Background: an upright hydraulic jack behind each track lifts a drilling rig off the ground. The shelf joins the jack to the chassis. Positions are from the jack's axis.

- The jack's barrel is 85 mm in diameter. Its flange, 146 by 170 mm, lies on top of the shelf and is held by four M12 bolts at ±59 mm fore and aft and ±60 mm across. There is no room for nuts.
- A 150 mm foot is already welded to the rod below, so the jack can only be brought in sideways from outboard.
- A 12 mm oil pipe runs down past the barrel, 72.5 mm inboard.
- A chassis beam, an 80 mm square tube with corners rounded to 12 mm, has its face 75 mm ahead, and the engine house's 3 mm steel wall is 75 mm behind. Both can be welded to. The beam's underside is level with the shelf's; the wall runs on further down.
- Load: 77 kN upward, pulling the flange off the shelf.
- Mud and wet.
- 24 a year.

Because the foot is wider than the barrel, a round hole won't do. The shelf gets a slot 88 mm wide, open to the outside and ending in a round, so the finished jack slides in with 1.5 mm each side.

I cut it from 20 mm S355 by laser, 150 by 190 mm. The 150 mm fills the space between beam and wall, and both edges are welded. The bolts then sit only 16 mm from a welded edge. Each edge takes half the load, so the bending stress along the bolts, whose holes leave 166 mm, is 38,500 × 16 / (166 × 20² / 6) = 56 MPa. The slot doesn't reach this line.

The flange leaves only 2 mm to beam and wall, and a weld on top of the shelf would keep it from sliding in and lying flat. So I have both edges welded from underneath only, filling the groove at the beam's rounded corner, and with a 3 mm throat along the wall. That thinner weld carries 38,500 / (190 × 3) = 68 MPa in shear, which is well within S355.

The 3 mm wall can't also keep the shelf's edge from turning: that would bend it with 38,500 × 16 / 2 / (190 × 3² / 6) = 1,080 MPa. So the jack's 25 mm flange must hold the shelf flat, through the bolts. The shelf then pries against the flange at the slot's edge, 15 mm inside the bolts, and the pull on each bolt rises from 77 / 4 = 19.3 kN to 19.3 × (16 + 15) / 15 = 40 kN. M12 bolts of class 10.9 are good for 70 kN.

The bolt holes are tapped M12 through the plate. Its 20 mm gives a thread longer than the bolt is thick, for 40 kN a bolt, and no nuts are needed underneath. A 22 mm hole lets the oil pipe pass with 5 mm all round.

CAD program (CadQuery, mm):

```python
"""Jack shelf."""

import cadquery as cq

LUG = 20
WALL = 7.5
PORT_H = 18
PIPE_Z = 12
JACK_PIPE = 35 + WALL + PORT_H + PIPE_Z
JACK_BOLTS = [(x, y) for x in (-59, 59) for y in (-60, 60)]

slot = (
    cq.Workplane("XY")
    .moveTo(0, (44 - 150) / 2)
    .rect(2 * 44, 44 + 150)
    .extrude(LUG)
    .edges("|Z")
    .fillet(43)
)

result = (
    cq.Workplane("XY")
    .box(150, 190, LUG, centered=(True, True, False))  # welded to beam and wall from underneath only: the jack's flange needs the top
    .cut(slot)
    .faces(">Z")
    .workplane(origin=(0, 0, LUG))
    .pushPoints([(0, JACK_PIPE)])
    .hole(22)
    .faces(">Z")
    .workplane(origin=(0, 0, LUG))
    .pushPoints(JACK_BOLTS)
    .hole(12)  # tapped
)
```
